This ring joins a hollow gear in a robot's elbow to the rotating forearm. It passes 98 N m of torque and up to 258 N m of bending.

All distances are along the axis from the gear's mounting face.

- Gear output: 86 mm across, end face at 42, twelve M4 threads on a 74 mm circle.
- Fixed parts: gear flange, 110 mm across, up to 16; the heads of its twelve M4 cap screws, 7 mm across on a 102 mm circle, up to 20; elbow nose, 120 mm across, up to 13. None may be touched.
- Forearm: flange face at 54, pilot bore 56 mm, eight M6 screws on a 101 mm circle, 16° either side of each diagonal, and a 4 mm dowel at radius 48.
- Cable tube: 20 × 1 mm, to be held on the axis and end at 54. Four 5 mm leads leave it here and twist ±150°.
- Zero mark: the nose has a dimple in its side, opposite the forearm's dowel when the joint is at zero. The ring needs one in line with it.

Splashes and dust reach the outside. We need 400 a year.

Both joints are round and concentric, so the collar is turned from 6061 aluminium and then drilled on the mill. Turning the seats on one axis keeps the forearm true to the gear.

A recess 86 mm across and 4 mm deep centres it on the output, and a pilot 4 mm high centres the forearm. Twelve M4 screws are sunk 5 mm below the forearm's face. The eight M6 threads are 14 mm deep, 2.3 diameters, which suits aluminium. Bending loads the worst screw with about 4 × 258 / (8 × 0.101) = 1.3 kN, little for an M6.

The rim is 120 mm across, like the nose, and starts at 14. That leaves a 1 mm gap, while the rim laps 2 mm over the gear's flange to shield it. Inside the rim, a recess 112 mm across and up to 22 clears the flange's screw heads by 2 mm along the axis.

The cable tube is glued in a 20 mm bore. Ahead of it the throat narrows to 16 mm and opens with a 3.5 mm radius, so the leads never touch the tube's edge.

The model, in CadQuery:

```python
"""Forearm collar."""

import math
import cadquery as cq

ORIGIN = (0, 0)


def polar(r, angle, at=ORIGIN):
    return at[0] + r * math.cos(math.radians(angle)), at[1] + r * math.sin(math.radians(angle))


def ring(pcd, count, start=0, at=ORIGIN):
    return [polar(pcd / 2, start + 360 * k / count, at) for k in range(count)]


JIG_POINT = 118
POINT = 140
EASE = 0.4
NOSE_D = 120
J4_OUTPUT = 86
J4_LONG = 42
J4_OUT_PCD = 74
J4_OUT_RING = ring(J4_OUT_PCD, 12, 15)
LINER = 20
THROAT = 16
BELL = 3.5
COLLAR_BACK, COLLAR_FACE, COLLAR_PILOT = 14, 54, 56
TUBE_RING = [polar(50.5, 45 + 90 * k + s * 16) for k in range(4) for s in (-1, 1)]
TUBE_DOWEL = [(48, 0)]

nose_r = NOSE_D / 2
pilot_r = COLLAR_PILOT / 2 - 0.015
output_r = J4_OUTPUT / 2
liner_r = LINER / 2 + 0.03
throat_r = THROAT / 2
top = COLLAR_FACE + 4

COLLAR_OUTSIDE = [
    (nose_r - EASE, COLLAR_BACK), (nose_r, COLLAR_BACK + EASE),
    (nose_r, COLLAR_FACE - EASE), (nose_r - EASE, COLLAR_FACE),
    (pilot_r, COLLAR_FACE),
    (pilot_r, top - EASE), (pilot_r - EASE, top),
    (throat_r + BELL, top),
]
# from the throat down to the back
COLLAR_INSIDE = [
    (throat_r, COLLAR_FACE + EASE), (throat_r + EASE, COLLAR_FACE),
    (liner_r, COLLAR_FACE),
    (liner_r, J4_LONG + 2 + EASE), (liner_r + EASE, J4_LONG + 2),
    (24, J4_LONG + 2),
    (24, J4_LONG + EASE), (24 + EASE, J4_LONG),
    (output_r, J4_LONG),
    (output_r, J4_LONG - 4 + EASE), (output_r + EASE, J4_LONG - 4),
    (44, J4_LONG - 4),
    (44, 22 + EASE), (44 + EASE, 22),
    (56, 22),
    (56, COLLAR_BACK + EASE), (56 + EASE, COLLAR_BACK),
]


def cutter(d, depth, core_d, deep):
    """The room that one blind hole takes, below z = 0."""
    r, core = d / 2, core_d / 2
    tip = deep + core / math.tan(math.radians(POINT / 2))
    return (
        cq.Workplane("XZ")
        .polyline([(0, 0), (r, 0), (r, -depth), (core, -depth), (core, -deep), (0, -tip)])
        .close()
        .revolve(360, (0, 0, 0), (0, 1, 0))
        .val()
    )


face = cq.Workplane("XY", origin=(0, 0, COLLAR_FACE))
bell_mid = BELL * math.sqrt(0.5)

piece = (
    cq.Workplane("XZ")
    .polyline(COLLAR_OUTSIDE)
    .threePointArc(
        (throat_r + BELL - bell_mid, top - BELL + bell_mid),
        (throat_r, top - BELL),
    )
    .polyline(COLLAR_INSIDE, includeCurrent=True)
    .close()
    .revolve(360, (0, 0, 0), (0, 1, 0))
)

# output screws
piece = piece.copyWorkplane(face).pushPoints(J4_OUT_RING).cboreHole(4.5, 8, 5)

# forearm screws, M6
screw = cutter(6, 14, 5, 16.5)
piece = piece.cut(face.pushPoints(TUBE_RING).eachpoint(lambda loc: screw.moved(loc), True))

# forearm dowel, reamed
dowel = cutter(4, 7, 3.8, 8)
piece = piece.cut(face.pushPoints(TUBE_DOWEL).eachpoint(lambda loc: dowel.moved(loc), True))

# zero mark: one of the two dimples that stand in line across a joint when it is at its zero
zero_mark = (
    cq.Workplane("XZ", origin=(-nose_r, 0, COLLAR_BACK + 4))
    .polyline([(-1, 0), (-1, 1.5), (1.5, 1.5), (1.5 + 1.5 / math.tan(math.radians(JIG_POINT / 2)), 0)])
    .close()
    .revolve(360, (0, 0, 0), (1, 0, 0))
)

result = piece.cut(zero_mark)
```
